A spin dryer's chamber, about 50 kg, stands on this part, which sits on four 40 mm rubber mounts with M8 sockets and also takes up to 270 N of whirl from a badly loaded rotor. Measured from the centre line and back from the face of the chamber's 4.76 mm front plate, the mounts are at ±95 and 54 mm, and at ±125 and 385 mm; the front plate is held by M5 screws at 0 and ±100, and a 25.4 mm thick motor plate stands on top at 299 mm, held from below by M8 screws at 0 and ±80. The chamber is pushed in from the front between uprights 318 mm apart, over the front mounts and along two skids at ±45 whose tops lie 2.8 mm lower than the mounts, and 300 are needed a year.

The base has to be flat, stiff and free of snags underneath, so it is one 12.7 mm plate of 6061, milled and anodised.

- It is 300 mm wide. That covers the rear mounts, which reach 145 mm from the centre, and leaves 9 mm to each upright.
- The rear edge has a ramp underneath, 7 mm long at 30°. It rises 4.0 mm, more than the 2.8 mm step, so the base climbs from the skids onto the rear mounts with a push.
- The motor plate's M8 screws are countersunk, because the outer two pass over the front mounts on the way in.
- The front plate's M5 threads are in the front edge, with 3.8 mm of metal above and below them.
- With 760 N midway between front and rear mounts, bending is 760 × 0.331 / 4 = 63 N m. Across the row of countersinks, 246 × 12.7² / 6 = 6,600 mm³, that makes about 10 MPa.

The model, in OpenSCAD:

```openscad
// Chamber base. Built with its underside up.

$fn = 96;
eps = 0.01;

M5 = [5, 0.8];
POINT = 0.5 / tan(59); // length of a drill's point, in diameters
FRONT_MOUNT = [95, -54];
REAR_MOUNT = [125, -385];
MOUNTS = [for (side = [-1, 1], m = [FRONT_MOUNT, REAR_MOUNT]) [side * m[0], m[1]]];
BOWL_DEPTH = 280;
BACK_T = 6.35;
BACK_Z = -BOWL_DEPTH - BACK_T;
BASE_T = 12.7;
BASE_W = 300;
BASE_END = -410;
BASE_R = 3;
BASE_RAMP = 7; // the rear edge climbs from the skids onto the rear mounts
BASE_RAMP_ANGLE = 30;
FACE_T = 4.76;
FACE_SCREW_X = [-100, 0, 100];
FOOT_SCREW_X = [-80, 0, 80];
MOUNT_T = 25.4;
MOTOR_Z = BACK_Z - MOUNT_T;
M8_CLEARANCE = 9;
FOOT_FIXES = [for (x = FOOT_SCREW_X) [x, MOTOR_Z + MOUNT_T / 2]];
TAP_DEPTH = 13;


function countersink_d(d) = 2.24 * d + 0.1;


module plate() {
    linear_extrude(BASE_T)
        offset(r = BASE_R) offset(delta = -BASE_R)
            translate([-BASE_W / 2, BASE_END])
                square([BASE_W, -FACE_T - BASE_END]);
}


module ramp() {
    slope = tan(BASE_RAMP_ANGLE);
    rotate([90, 0, 90])
        linear_extrude(BASE_W + 2 * eps, center = true)
            polygon([
                [BASE_END - eps, BASE_T - (BASE_RAMP + eps) * slope],
                [BASE_END + BASE_RAMP + eps, BASE_T + eps * slope],
                [BASE_END - eps, BASE_T + eps * slope]
            ]);
}


module drilled_through(d, wall) {
    translate([0, 0, -eps])
        cylinder(d = d, h = wall + 2 * eps);
}


// A tapped hole up from its mouth, with the drill's point at its end.
module tapped(thread, tap_depth) {
    core = thread[0] - thread[1];
    depth = tap_depth + 3 * thread[1];
    rotate_extrude()
        polygon([
            [0, -eps],
            [thread[0] / 2, -eps],
            [thread[0] / 2, tap_depth],
            [core / 2, tap_depth],
            [core / 2, depth],
            [0, depth + POINT * core]
        ]);
}


// Seat for an ISO 10642 head, and its clearance hole.
module countersink(d, clearance, wall) {
    r = countersink_d(d) / 2;
    drilled_through(clearance, wall);
    translate([0, 0, wall - r])
        cylinder(r1 = 0, r2 = r + eps, h = r + eps);
}


difference() {
    plate();
    ramp();
    for (m = MOUNTS)
        translate(m) drilled_through(M8_CLEARANCE, BASE_T);
    for (x = FACE_SCREW_X)
        translate([x, -FACE_T, BASE_T / 2])
            rotate([90, 0, 0]) tapped(M5, TAP_DEPTH);
    for (f = FOOT_FIXES)
        translate(f) countersink(8, M8_CLEARANCE, BASE_T);
}
```
